- The fixed ring of a car's front wheel bearing.
- Datum: the knuckle's machined face that it bolts to. The knuckle is aluminium with an 88 mm bore, chamfered 1 mm at that face.
- Four M12 bolts come through from behind on a 106 mm circle, at 59, 121, 225 and 315 degrees, and reach 14 mm past the face.
- Two rows of fourteen 12 mm balls run on a 64 mm circle, 22 mm outboard and 9 mm inboard of the face. They bear at 35 degrees, back to back.
- A seal 80 mm across and 8 mm wide goes in at each end.
- The turning hub flange begins 44 mm outboard of the face; stud heads stand 4.5 mm behind it.
- One row takes about 44 kN in hard cornering; the wheel's moment is 2.9 kN m.
- Water, salt, 80 °C; 100,000 a year.

Raceways want hard steel, while the lobes must stay tough and take threads. C45 gives both: it is forged, turned and drilled, and only the raceways are induction hardened, 2.5 mm deep, then ground.

An 87.94 mm spigot fills the knuckle's bore and takes the shear, which leaves the bolts to clamp and to hold the wheel's moment. Four lobes, 15 mm thick, carry the M12 threads and use the 14 mm of bolt that reaches them. Lobes save forging weight over a full flange.

The grooves have a radius of 6.15 mm for balls of 6 mm. That close fit spreads the 44 kN, though so high a load may still mark the raceways. A rib of 67 mm bore between the rows gives each groove its shoulder on the loaded side. Behind the grooves the wall is 5.9 mm, so over 3 mm stays tough under the hard skin.

The ring ends 38 mm outboard of the face, which leaves 1.5 mm to the stud heads. Each end is bored to 80 mm for its seal, with a lead-in.

The model, in FreeCAD:

```python
"""Outer ring. z points outboard from the hub face that the wheel bolts to, and y up; the knuckle's face, the brief's datum, is at z = -55."""

import math
import FreeCAD as App
import Part
from FreeCAD import Vector

BALL_D = 12
BALL_R = 32
ROWS = (-33, -64)
GROOVE_R = 6.15
CONTACT = 35
SEAL_D = 80
SEAL_W = 8
RIB_R = 33.5
RING_D, RING_SPIGOT, RING_FRONT, RING_BACK, LOBE_R, LOBE_T = 88, 87.94, -17, -80, 10, 15
BOLT_R, BOLT_ANGLES = 53, (59, 121, 225, 315)
FACE_Z = -55
DRAFT = 5
STOCK = 1.5
EDGE = 2  # rounding of the forging's edges
BLEND = 8  # between hub and lobes, at the parting

ORIGIN, Z = Vector(0, 0, 0), Vector(0, 0, 1)


def polar(r, degrees):
    return r * math.cos(math.radians(degrees)), r * math.sin(math.radians(degrees))


BOLTS = [polar(BOLT_R, a) for a in BOLT_ANGLES]


def turned(profile, seam=0):
    """A solid about z from points (r, z); a third number is the radius of an arc to that point, clockwise if positive. seam is the angle of the seam in its faces."""
    edges = []
    start = first = Vector(profile[0][0], 0, profile[0][1])
    for p in profile[1:]:
        end = Vector(p[0], 0, p[1])
        if len(p) > 2:
            chord = end - start
            sagitta = abs(p[2]) - math.sqrt(p[2] ** 2 - (chord.Length / 2) ** 2)
            left = Vector(-chord.z, 0, chord.x).normalize()
            mid = (start + end) * 0.5 + left * math.copysign(sagitta, p[2])
            edges.append(Part.Arc(start, mid, end).toShape())
        else:
            edges.append(Part.LineSegment(start, end).toShape())
        start = end
    edges.append(Part.LineSegment(start, first).toShape())
    return Part.Face(Part.Wire(edges)).revolve(ORIGIN, Z, 360).rotated(ORIGIN, Z, seam)


def rim(radius, side=1):
    """The forged edge of the flange, from its back to its front: drafted both ways from the parting and rounded. side is -1 for a hollow."""
    slope, top = math.radians(DRAFT), LOBE_T / 2
    h = top + STOCK - EDGE
    inset = h * math.tan(slope) + EDGE / math.cos(slope)
    end = inset - math.sqrt(EDGE**2 - (top - h) ** 2)
    tangent, height = inset - EDGE * math.cos(slope), h + EDGE * math.sin(slope)
    middle = FACE_Z + top
    return [
        (radius - side * end, middle - top),
        (radius - side * tangent, middle - height, -side * EDGE),
        (radius, middle),
        (radius - side * tangent, middle + height),
        (radius - side * end, middle + top, -side * EDGE),
    ]


def ring_bore():
    """The outer ring's bore from its front to the rib between the rows; the back half is its mirror image."""
    # The balls bear at the contact angle, back to back and without play.
    dr, dz = polar(GROOVE_R - BALL_D / 2, CONTACT)
    r, z, seat = BALL_R - dr, ROWS[0] + dz, RING_FRONT - SEAL_W
    return [
        (SEAL_D / 2 + 0.5, RING_FRONT),
        (SEAL_D / 2, RING_FRONT - 1.5),
        (SEAL_D / 2, seat + 1),
        (SEAL_D / 2 - 1, seat, 1),
        (r + GROOVE_R, seat),
        (r + GROOVE_R, z),
        (RIB_R, z - math.sqrt(GROOVE_R**2 - (RIB_R - r) ** 2), GROOVE_R),
    ]


r, front = RING_SPIGOT / 2, FACE_Z + LOBE_T
hub, lobe_r = RING_D / 2 + STOCK + 5, LOBE_R + 1

# Ring with a round flange, its seam where a lobe will be
outer = turned([
    (0, RING_BACK), (r - 1, RING_BACK), (r, RING_BACK + 2), (r, FACE_Z - 1), (r + 1, FACE_Z, 1),
    *rim(hub),
    (r + 2, front), (r, front + 2, 2), (r, RING_FRONT - 1), (r - 1, RING_FRONT), (0, RING_FRONT),
], BOLT_ANGLES[0])

# One lobe on +x: a web between the centres of its blends, and a round tip
blend_angle = math.acos((BOLT_R**2 + (hub + BLEND) ** 2 - (lobe_r + BLEND) ** 2) / (2 * BOLT_R * (hub + BLEND)))
bx, by = (hub + BLEND) * math.cos(blend_angle), (hub + BLEND) * math.sin(blend_angle)


def web(x):
    y = x * math.tan(blend_angle)
    points = [(x, -y), (bx, -by), (BOLT_R, 0), (bx, by), (x, y), (x, -y)]
    outline = Part.makePolygon([Vector(px, py, FACE_Z) for px, py in points])
    return Part.Face(outline).extrude(Vector(0, 0, LOBE_T))


root = web(r + 2.5)
hollow = turned([(0, FACE_Z), *rim(BLEND, -1), (0, front)])
tip = turned([(0, FACE_Z), *rim(lobe_r), (0, front)], 180).translated(Vector(BOLT_R, 0, 0)).cut(web(RIB_R))
lobe = root.cut(hollow.translated(Vector(bx, by, 0))).cut(hollow.translated(Vector(bx, -by, 0))).fuse(tip)

for angle in BOLT_ANGLES:
    outer = outer.cut(root.rotated(ORIGIN, Z, angle)).fuse(lobe.rotated(ORIGIN, Z, angle))
outer = outer.removeSplitter()

# Bore
middle = sum(ROWS) / 2
half = turned([(0, RING_FRONT + 5), (SEAL_D / 2 + 0.5, RING_FRONT + 5), *ring_bore(), (RIB_R, middle), (0, middle)])
outer = outer.cut(half).cut(half.mirror(Vector(0, 0, middle), Z))

for x, y in BOLTS:
    outer = outer.cut(Part.makeCylinder(6, -RING_BACK, Vector(x, y, RING_BACK)))  # M12

result = outer
Part.show(result)
```
